- Port half of a model submarine's hollow, flooding sail. It also carries the hand-set diving planes' rod.
- Datum: the boat's shaft line, under the planes' axis; x forward, y to port, z up.
- Deck: a foil-shaped seat at z = 60.4, 0.6 deep, x = -112 to 28, 24 wide. Air rises into the sail through it and must escape.
- Starboard half: meets this one at y = 0, with 2 mm sockets, 2.8 deep, at (x, z) = (-53, 78) and (11, 70).
- Rod: 3 mm, along y at z = 90. Its collar ends at y = 4; a friction ring of 2.5 mm cord lies outboard of it and needs about 20% squeeze.
- Collar screw: points aft, head 5.5 mm across, 6 to 9 mm from the axis. It must stop at ±20°.
- Plane: turns outside y = 11.8.
- Fresh and pool water; knocks in handling.
- 1,000 a year.

The sail has to be hollow, hold a friction joint and let its air out. Splitting it on the middle plane lets each half come out of a simple mould in ABS, and 1,000 a year pays for that mould.

The side walls are 2 mm. The foil narrows upward from 24 to 21 mm, and its crown is an arc of 45 mm radius.

A boss round the rod's 3.1 mm hole ends at y = 6. With the collar at y = 4, the ring's 2.5 mm cord is squeezed into 2 mm, the 20% asked for. Two ribs, set at 20° either way, meet the screw's head flat on.

Two 1.8 mm pins stand 2 mm past the joint and locate the other half while the glue sets. A 24 x 3 mm slot at z = 103, just under the roof, lets the air out; a wet round hole of 3 mm would hold a film of water.

The part in CadQuery (millimetres):

```python
"""Sail port."""

import math

import cadquery as cq

LENGTH, HULL_R = 866, 55
DECK_TOP = 61
FOIL_NOSE = 0.3  # share of the chord ahead of the thickest place
SAIL_SEAT = 0.6  # it stands this deep in the deck
SAIL_FOOT, SAIL_TOP = DECK_TOP - SAIL_SEAT, 108
SAIL_LOW, SAIL_HIGH = (553, 693, 24, 1.2), (582, 679, 21, 1.2)
SAIL_CROWN, SAIL_WALL = 45, 2
SAIL_ROOM_LOW, SAIL_ROOM_HIGH = (565, 690.6, 20, 1.6), (594, 676.6, 17, 1.6)
SAIL_PINS = ((612, 78), (676, 70))
SAIL_VENT_X = 604
AIR_HOLE = 1.5
SAIL_SLOT_AT, SAIL_SLOT = (640, 103), (24, 3)  # the vent in the port side
PLANE_X, PLANE_Z, PLANE_RANGE = 665, 90, 20
PLANE_BOSS_Y = 6
STOP_SCREW, STOP_RIB = (5, 5.5, 3), (2, 8)  # the screw by its length and its head's diameter and height
STOCK_D = 3
STOCK_FLAT = 1


def foil(z, sizes, origin=0):
    """Half of a foil section at height z: an elliptic nose and an arc to the land. The plane's x = 0 lies at station origin."""
    tail, nose, half, land = sizes[0] - origin, sizes[1] - origin, sizes[2] / 2, sizes[3] / 2
    thickest = nose - FOIL_NOSE * (nose - tail)
    return (
        cq.Workplane("XY", origin=(0, 0, z))
        .moveTo(nose, 0)
        .ellipseArc(nose - thickest, half, 0, 90, sense=1)
        .tangentArcPoint((tail, land), relative=False)
        .lineTo(tail, 0)
        .close()
        .val()
    )


def sail_solid(low, high, inset=0):
    """Half of the sail's form, with x = 0 on the planes' axis."""
    form = cq.Solid.makeLoft([foil(SAIL_FOOT, low, PLANE_X), foil(SAIL_TOP + 0.5, high, PLANE_X)], True)
    crown = (
        cq.Workplane("YZ", origin=(-LENGTH, 0, SAIL_TOP - SAIL_CROWN))
        .circle(SAIL_CROWN - inset)
        .extrude(2 * LENGTH)
    )
    return cq.Workplane(obj=form).intersect(crown)


def sail_core():
    """The form that runs through the middle of the sail's wall."""
    between = lambda outer, inner: [(a + b) / 2 for a, b in zip(outer, inner)]
    return sail_solid(between(SAIL_LOW, SAIL_ROOM_LOW), between(SAIL_HIGH, SAIL_ROOM_HIGH), SAIL_WALL / 2)


def cone(low_r, high_r, height, x, y, z):
    """A cone that stands across the sail."""
    return cq.Workplane(obj=cq.Solid.makeCone(low_r, high_r, height, cq.Vector(x, y, z), cq.Vector(0, 1, 0)))


pins = [(x - PLANE_X, z) for x, z in SAIL_PINS]

bosses = cone(4.2, 4.4, 10, 0, PLANE_BOSS_Y, PLANE_Z)
rib_height = 12
rib_growth = 2 * rib_height * math.tan(math.radians(0.7))
for way in (1, -1):  # ribs that stop the head of the collar's screw, end on
    rib = (
        cq.Workplane("XZ", origin=(0, 0, PLANE_Z))
        .transformed(rotate=(0, 0, -way * PLANE_RANGE))
        .center(-STOCK_FLAT - STOP_SCREW[0] - STOP_SCREW[2] / 2, way * (STOP_SCREW[1] + STOP_RIB[1]) / 2)
        .rect(*STOP_RIB)
        .workplane(offset=-rib_height)
        .rect(STOP_RIB[0] + rib_growth, STOP_RIB[1] + rib_growth)
        .loft(ruled=True)
    )
    bosses = bosses.union(rib)
for x, z in pins:
    bosses = bosses.union(cone(2.1, 2.3, 12, x, 0, z))
bosses = bosses.intersect(sail_core())

half = (
    sail_solid(SAIL_LOW, SAIL_HIGH)
    .cut(sail_solid(SAIL_ROOM_LOW, SAIL_ROOM_HIGH, SAIL_WALL))
    .union(bosses)
    .union(cq.Workplane("XZ").pushPoints(pins).circle(0.9).extrude(2))
)
stock_hole = cq.Workplane("XZ").center(0, PLANE_Z).circle(STOCK_D / 2 + 0.05).extrude(-HULL_R)
air_hole = (
    cq.Workplane(cq.Plane((SAIL_VENT_X - PLANE_X, 0, SAIL_TOP), (0, -1, 0), (0, 0, 1)))
    .circle(AIR_HOLE / 2)
    .extrude(-2 * SAIL_WALL)
)
slot = (
    cq.Workplane("XZ")
    .center(SAIL_SLOT_AT[0] - PLANE_X, SAIL_SLOT_AT[1])
    .slot2D(*SAIL_SLOT)
    .extrude(-HULL_R)
)

result = half.cut(stock_hole).cut(air_hole).cut(slot)
```
